A 2 mm sheet deck in a drone's nose carries about 0.4 kg of electronics, among them the flight controller with its motion sensors, and it needs stiffening from below along one crosswise line. On that line, measured from the centre, the deck has M4 screw holes at ±44 and ±153 mm and is cut away from 51 to 81 mm and from 95 to 129 mm on both sides; the outer screws also pass through the feet of two stiff brackets on top. Below the deck 35 mm is free, and 170 mm to each side. Propeller blades pass at up to 103 Hz, landings reach 2 g, water drains through the nose, and 1,000 are wanted a year.

The deck is weakest where its windows leave little metal, so the stiffener has to bridge them and end under the two brackets. An angle does that with one bend: 1.5 mm 5052, 320 mm long, with a 20 mm flange against the deck and a 22 mm leg hanging down.

Its second moment of area is about 2,900 mm⁴, against 13 mm⁴ for a 20 mm strip of the deck itself. With 0.4 kg in the middle of the 306 mm between the outer screws it sags 0.012 mm, which puts its own frequency near 145 Hz, above the blades' 103 Hz. The brackets will give a little, so this is to be tested.

Four 4.5 mm holes match the deck's screws: the outer two tie the angle to the brackets, the inner two hold it against the deck between the windows. The leg hangs clear of the nuts.

The part in CadQuery (millimetres):

```python
"""Deck rib, where it sits in the drone: x runs across from the centre, the nose points to -y, and z runs up from the ground to the deck's underside at 756."""

import cadquery as cq

DECK_Z = 756
RIB_T, RIB_HALF, RIB_Y, RIB_W, RIB_H = 1.5, 160, -402, 20, 22  # an angle under the deck, from bracket to bracket
RIB_SCREWS = [(x, RIB_Y) for x in (44, 153)]
CLEAR = {3: 3.4, 4: 4.5, 5: 5.5, 6: 6.6, 8: 9}


def both_sides(points):
    return [(s * x, y) for s in (-1, 1) for x, y in points]


def angle_section(corner, u, v, t):
    """Sheet bent square round that outside corner, with legs of these lengths towards -y and -z."""
    x, y = corner
    return [(x, y), (x - u, y), (x - u, y - t), (x - t, y - t), (x - t, y - v), (x, y - v)]


corner = (RIB_Y + RIB_W / 2, DECK_Z)

result = (
    cq.Workplane("YZ")
    .polyline(angle_section(corner, RIB_W, RIB_H, RIB_T))
    .close()
    .extrude(RIB_HALF, both=True)
    .edges(">Y and >Z")
    .fillet(2 * RIB_T)
    .edges(cq.selectors.NearestToPointSelector((0, corner[0] - RIB_T, corner[1] - RIB_T)))
    .fillet(RIB_T)
    .faces(">Z")
    .workplane(origin=(0, 0, DECK_Z))
    .pushPoints(both_sides(RIB_SCREWS))
    .hole(CLEAR[4], RIB_T)
)
```
